Design a cover for the access bore under the elbow of a robot arm. Fitters open it only to reach the reducer's screws.

- The bore is 72 mm in diameter.
- The flat face round it is about 96 mm across, where the arm's rounded edge begins.
- Four M4 threads, 10 mm deep, sit on an 84 mm circle, evenly spaced.
- Low screw heads may show below.
- There is no grease behind it and no load on it; it keeps out dust and fingers.
- It rides 325 mm from the shoulder axis, so each gram adds inertia.
- The finish is white paint, and 300 are needed a year.

With no load, no seal and visible heads allowed, a flat disc is enough. It is laser cut from 1.5 mm 5052 sheet and painted, with no machining at all.

The diameter is 94 mm. That stays inside the flat face, so the rim does not hang over the arm's rounded edge, and it overlaps the bore by 11 mm all round. The four 4.5 mm holes on the 84 mm circle keep 2.75 mm of metal to the rim.

The holes' clearance is all the centring it has; a quarter of a millimetre of offset does not matter here. The thin sheet keeps it to about 28 g: π/4 × 94² × 1.5 mm³ at 2.7 g/cm³.

The part in CadQuery (millimetres):

```python
"""Elbow cap."""

import cadquery as cq

CLEAR = {3: 3.4, 4: 4.5, 5: 5.5, 6: 6.6, 8: 9.0}

BELLY_T = 1.5
ELBOW_CAP_D = 94

result = (
    cq.Workplane("XY")
    .circle(ELBOW_CAP_D / 2)
    .extrude(BELLY_T)
    .faces(">Z")
    .workplane()
    .polarArray(84 / 2, 0, 360, 4)
    .hole(CLEAR[4])
)
```
